Two metal charging strips under a robot's nose must be kept apart from its steel chassis, and two 5 mm lamps must shine forward between them. From the axle's line and the underside of the 4 mm chassis plate: the strips, 30 mm long, 40 mm wide and 1.5 mm thick, are centred 97 mm ahead and 28 mm to each side. Their M3 studs rise through 8.5 mm holes in the plate, 102 mm ahead and 19.5 and 36.5 mm to each side. M4 threads lie 74 mm ahead, 28 mm to each side. A notch 24.6 mm wide runs from 104 mm ahead to the plate's front edge at 122.5 mm, and the body shell's rim is 4.1 mm above the datum. The strips carry 19.5 V and 2 A, and the dock presses each up with 6 N. Yearly need: 200.

The part has to insulate, fill odd gaps and hold small things in place, with almost no load. At 200 a year I print it in PA12 powder, which makes plate, bosses and lamp holder in one piece without a mould.

A 3 mm plate separates the strips from the chassis and extends 4 mm beyond their outer sides. Four bosses, 7.6 mm across, rise through the chassis holes and stand 1 mm above the plate, so neither stud nor nut can touch steel. Their walls are 2.1 mm thick.

In the notch stands a wall 5 mm thick with two 5.3 mm holes, 13 mm apart, for the lamps. It ends 0.3 mm below the shell's rim. An opening behind it lets the lamps go in from the back and their leads rise to the electronics. Two M4 clearance holes at the rear hold the block up.

CAD program (build123d, mm):

```python
"""Nose block. Insulates the charging strips under the nose and holds the two lamps.
X runs forward from the axle's line and Z up from the floor; the underside of the chassis plate lies at Z = 53."""

from build123d import *

RIM_Z = 57
PLATE_T = 4
PLATE_Z = RIM_Z - PLATE_T
NOSE_X = 122.5
BLOCK_X, BLOCK_Y, BLOCK_T, BLOCK_BOSS, BLOCK_SCREWS = (68, 114), 52, 3, 7.6, ((74, -28), (74, 28))
LAMP_Y, LAMP_Z, LAMP_WALL, LAMP_NOTCH = 6.5, 53.4, 5, (104, 24.6)
STRIP_X = 102
STRIP_Y = 28
STRIP_STUD = 8.5
BOSS_TOP = RIM_Z + 1
CLEAR = {2.5: 2.9, 3: 3.4, 3.5: 4, 4: 4.5, 5: 5.5, 8: 8.5}
ON = (Align.CENTER, Align.CENTER, Align.MIN)
SIDES = (-1, 1)  # right, left
STRIP_STUDS = [(STRIP_X, s * STRIP_Y + y) for s in SIDES for y in (-STRIP_STUD, STRIP_STUD)]

under = PLATE_Z - BLOCK_T
with BuildPart() as p:
    with BuildSketch(Plane.XY.offset(under)):
        with Locations((sum(BLOCK_X) / 2, 0)):
            RectangleRounded(BLOCK_X[1] - BLOCK_X[0], 2 * BLOCK_Y, 4)
        with Locations((NOSE_X - 10, 0)):
            RectangleRounded(20, LAMP_NOTCH[1] + 6, 1)
        with Locations(((LAMP_NOTCH[0] + NOSE_X - LAMP_WALL) / 2, 0)):
            Rectangle(NOSE_X - LAMP_WALL - LAMP_NOTCH[0], 2 * LAMP_Y + 7, mode=Mode.SUBTRACT)
    extrude(amount=BLOCK_T)
    with Locations((NOSE_X - LAMP_WALL / 2, 0, under)):
        Box(LAMP_WALL, LAMP_NOTCH[1] - 0.6, RIM_Z - 0.2 - under, align=ON)
    with Locations([(x, y, under) for x, y in STRIP_STUDS]):
        Cylinder(BLOCK_BOSS / 2, BOSS_TOP - under, align=ON)
        Cylinder(CLEAR[3] / 2, BOSS_TOP - under, align=ON, mode=Mode.SUBTRACT)
    with Locations([(x, y, PLATE_Z) for x, y in BLOCK_SCREWS]):
        Hole(CLEAR[4] / 2, BLOCK_T)
    with Locations([Pos(NOSE_X, s * LAMP_Y, LAMP_Z) * Rot(0, 90, 0) for s in SIDES]):
        Hole(2.65, LAMP_WALL)

result = p.part
```
